- Closes the back of a small servo motor over its encoder, against oil mist, coolant spray and knocks (IP54).
- The motor's rear face is an octagon, 130 mm across its main flats, with corners cut back by 38 mm. It is flat, and sealant may be used on it. Four counterbores for the motor's tie screws, 10 mm across, open in it on a 114 mm circle, one toward the middle of each cut corner; the cap must cover them.
- Four M4 tapped holes, 11 mm deep, lie on a 103 mm circle, one toward the middle of each main flat. Screws are M4x12.
- Under the cap, measured from that face: an encoder can 48 mm across rises to 28 mm at the centre; its base, 80 mm across with screw heads, rises to 14 mm. A 3 mm lead crosses toward it at about 14 mm.
- The motor's surface gets hot in steady work.
- It comes off for service of encoder and brake, and should be easy to see as the service end.
- Needed: 1,800 a year.

1,800 caps a year justify a mould, and moulding gives the stepped shape, the screw wells and the colour in one shot. PBT with 30% glass keeps its shape on a warm motor and stands oil; moulded in red, it needs no paint.

The cap follows the motor's octagon at 128 mm, so its rim stays 1 mm inside the metal edge. Only the encoder needs height. The main part is therefore 20 mm high, and a 66 mm dome in the middle goes up to 34 mm. That leaves 3 mm over the encoder can.

Walls are 3 mm, and 2 mm round the screw wells, so they cool fairly evenly. The sides lean 1.5° to leave the mould.

The screws sit at the bottom of wells about 9 mm across. There they clamp a 3 mm floor straight onto the motor's face; heads on the roof would bend it and need long screws. An M4x12 then has 9 mm of thread in the metal.

The cap has no seal of its own, and dry it would let spray in. Each time it is fitted, the rim needs a fresh bead of sealant, and so does the underside of each well, where coolant could creep past the screw. At the cut corners the tie screws' counterbores reach under the rim, so the bead must lie on its outer 1.6 mm there.

The model, in CadQuery:

```python
"""Small cap. z is measured from the motor's front flange: the rear face, on which the cap stands, is at z = 148, and the dome points to +z."""

import math
import cadquery as cq

CLEAR = {4: 4.5, 5: 5.5, 6: 6.6, 8: 9, 10: 11, 12: 13.5, 16: 17.5, 20: 24}

size, cut, rear, cap, dome, dome_size = 130, 38, 148, 168, 182, 66
CAP_WALL, CAP_DRAFT, CAP_WELL, CAP_SCREW = 3, 1.5, 9, 4

spot_r = size / 2 - 13.5
cap_spots = [(spot_r, 0), (0, spot_r), (-spot_r, 0), (0, -spot_r)]


def octagon(size, cut, r):
    a, b = size / 2, size / 2 - cut
    corners = [(a, -b), (a, b), (b, a), (-b, a), (-a, b), (-a, -b), (-b, -a), (b, -a)]
    return cq.Sketch().polygon(corners + corners[:1]).vertices().fillet(r)


def drafted(size, cut, r, start, end):
    """An octagonal block that narrows upward by the cap's draft."""
    lean = (end - start) * math.tan(math.radians(CAP_DRAFT))
    top = octagon(size - 2 * lean, cut - 0.586 * lean, r - lean)
    return (
        cq.Workplane("XY", origin=(0, 0, start))
        .placeSketch(octagon(size, cut, r), top.moved(cq.Location((0, 0, end - start))))
        .loft(ruled=True)
    )


def cones(r_start, r_end, start, end):
    """A cone at each of the cap's screws."""
    cone = cq.Solid.makeCone(r_start, r_end, end - start, cq.Vector(0, 0, start))
    return cq.Workplane("XY").pushPoints(cap_spots).eachpoint(lambda loc: cone.moved(loc))


def cap_skin():
    """The cap's outside, with the wells for its screws."""
    w = CAP_WALL
    top = drafted(dome_size, dome_size * 0.22, 9, cap - 1, dome).faces(">Z").edges().fillet(4.5)
    bores = (
        cq.Workplane("XY", origin=(0, 0, rear - 1))
        .pushPoints(cap_spots)
        .circle(CLEAR[CAP_SCREW] / 2)
        .extrude(w + 2)
    )
    return (
        drafted(size - 2, cut, 9, rear, cap)
        .faces(">Z").edges().fillet(4.5)
        .union(top)
        .cut(cones(CAP_WELL / 2 - 0.3, CAP_WELL / 2 + 0.1, rear + w, cap + 1))
        .cut(bores)
    )


def cap_room():
    w = CAP_WALL
    top = (
        drafted(dome_size - 2 * w, dome_size * 0.22 - 0.586 * w, 9 - w, cap - w - 1, dome - w)
        .faces(">Z").edges().fillet(1.5)
    )
    return (
        drafted(size - 2 - 2 * w, cut - 0.586 * w, 9 - w, rear, cap - w)
        .faces(">Z").edges().fillet(1.5)
        .union(top)
        .cut(cones(CAP_WELL / 2 + 1.7, CAP_WELL / 2 + 2.1, rear - 1, cap))
    )


result = cap_skin().cut(cap_room())
```
